Two rails guide the fingers of a small gripper on crossed rollers, 2 mm across and 1.9 long, and 4,000 rails are needed a year. Measured from the gripper's axis and the rails' seat, each row runs 4.75 mm out and 2 mm up and reaches up to 16.3 mm either side of the middle; the fingers' flanks are 4.6 mm out, the rail's back bears on a wall or on set screws 10.6 mm out, and jaws pass 6.5 mm above the seat. M2 cap screws with 3.8 mm heads, 2 mm high, hold it at ±12.7 mm along and 8.2 mm out, the same rail must serve as the fixed one or as the one pushed inward to remove play, and each finger loads the guide with a couple of up to 0.88 N m.

Rollers on a line contact need a hard, true track. The rail is 420 stainless, milled soft, hardened, then ground, with both groove flanks finished in one holding from the ground seat and back.

It measures 33 × 5.7 × 5 mm. The length covers the rows at both ends of travel, and the inner face stands 0.3 mm off the finger. The 90° groove has a relief 0.5 mm wide at its root, so the wheel can finish both flanks.

The screws sit 0.45 mm outside the rail's middle, which leaves 0.55 mm between the relief and the 2.3 mm holes. Those holes give an M2 screw 0.3 mm of movement, so either rail can be the pushed one. Counterbores 2.1 mm deep sink the heads under the jaws. A 0.3 mm chamfer on the heel leads the rail into its channel.

The model, in build123d:

```python
"""Rail. Y runs outward from the rail's middle, 7.75 mm out from the gripper's axis; Z runs up from its seat."""

from build123d import *

MOUTH = 0.15  # chamfer on the counterbores
LEAD_IN = 0.3
BLOCK_WIDTH = 33
RAIL_SPAN, RAIL_WIDTH, RAIL_HEIGHT = 21.2, 5.7, 5
RAIL_SCREW_X, RAIL_SCREW_Y = 12.7, 8.2
RAIL_HOLE = 2.3
COUNTERBORE_D, COUNTERBORE_DEPTH = 4.1, 2.1
RAIL_Y = (RAIL_SPAN - RAIL_WIDTH) / 2
ROLLER_D = 2
RACE_Y, RACE_Z = 4.75, 2  # from the gripper's axis and from the rail seat
RACE_RELIEF_WIDTH, RACE_RELIEF_DEPTH = 0.5, 1.75


def race(y):
    """The square way of one roller row, with a relief at the root of each V."""
    with BuildSketch(Plane.YZ) as sketch:
        with Locations((y, RACE_Z)):
            Rectangle(ROLLER_D, ROLLER_D, rotation=45)
            Rectangle(2 * RACE_RELIEF_DEPTH, RACE_RELIEF_WIDTH)
    return sketch.sketch


with BuildPart() as rail:
    Box(BLOCK_WIDTH, RAIL_WIDTH, RAIL_HEIGHT, align=(Align.CENTER, Align.CENTER, Align.MIN))
    # The heel leads the rail into its channel
    chamfer(rail.edges().filter_by(Axis.X).group_by(Axis.Z)[0].sort_by(Axis.Y)[-1], LEAD_IN)
    extrude(race(RACE_Y - RAIL_Y), BLOCK_WIDTH, both=True, mode=Mode.SUBTRACT)
    with Locations([(x, RAIL_SCREW_Y - RAIL_Y, RAIL_HEIGHT) for x in (RAIL_SCREW_X, -RAIL_SCREW_X)]):
        CounterBoreHole(RAIL_HOLE / 2, COUNTERBORE_D / 2, COUNTERBORE_DEPTH)
        CounterSinkHole(COUNTERBORE_D / 2, COUNTERBORE_D / 2 + MOUTH, LEAD_IN, 90)

result = rail.part
```
